Clamping blocks are needed for the coils of a 13.2 kV oil-filled transformer. Each sits between a coil's end and the flange of an earthed steel clamp, 40 mm away. There is one in front of and one behind the core at both ends of three coils: 12 per transformer, 3,600 a year.

From the limb's axis, the clamp's flange reaches from 83 to 133 mm. The coil's end is solid from 89 to 109, 113 to 115 and 119 to 149 mm; the gaps are oil ducts, which must stay open. Pressboard sheets begin 66 mm to either side of the axis.

At some positions two bare copper bars, 30 mm wide and centred 17 mm either side of the axis, lead out over the coil. The higher one's top is 22 mm above its end.

Four M12 tie rods at 200 MPa press with 4 × 84 × 200 = 67 kN, or 11 kN a block. The block must not shrink or soften in hot oil, and must stand its share of a 95 kV impulse.

The block must press and insulate at once, for decades in hot oil. Densified wood does both: it takes up oil, settles little under load and is easily sawn.

Each block is cut from a plank to 62 × 130 × 40 mm. The 40 mm fills the gap between coil and clamp. The 130 mm leaves 1 mm to the pressboard on either side, and the 62 mm spans nearly the whole build of both windings, so that both are held.

A notch 72 mm wide and 28 mm deep faces the coil. It passes the two bars, which together span 64 mm, with 4 mm on either side and 6 mm above, and lets oil into the ducts. Above it, 12 mm of wood stays between bars and clamp.

Two legs 29 mm wide carry the load. About 50 mm of their length meets solid coil, so the pressure is 11,000 / (2 × 29 × 50) = 4 MPa, which is little for this wood. All twelve get the notch, so one piece serves everywhere.

The model, in OpenSCAD:

```openscad
// Coil block. Presses on the coil's end at z = BLOCK_H; oil and the LV bars pass through its notch.
// x = 0 is its inner edge, 85 mm out from the limb's axis; y = 0 is level with that axis.

$fn = 96;

BLOCK_L = 130;
BLOCK_W = 62;
BLOCK_H = 40;
BAR_W = 30;
BAR_Y = 17;
START_RUN = 20;
BLOCK_NOTCH = [2 * BAR_Y + BAR_W + 8, START_RUN + 8];  // width, depth
eps = 0.01;

module block() {
    difference() {
        translate([0, -BLOCK_L / 2, 0])
            cube([BLOCK_W, BLOCK_L, BLOCK_H]);
        translate([-eps, -BLOCK_NOTCH[0] / 2, BLOCK_H - BLOCK_NOTCH[1]])
            cube([BLOCK_W + 2 * eps, BLOCK_NOTCH[0], BLOCK_NOTCH[1] + eps]);
    }
}

block();
```
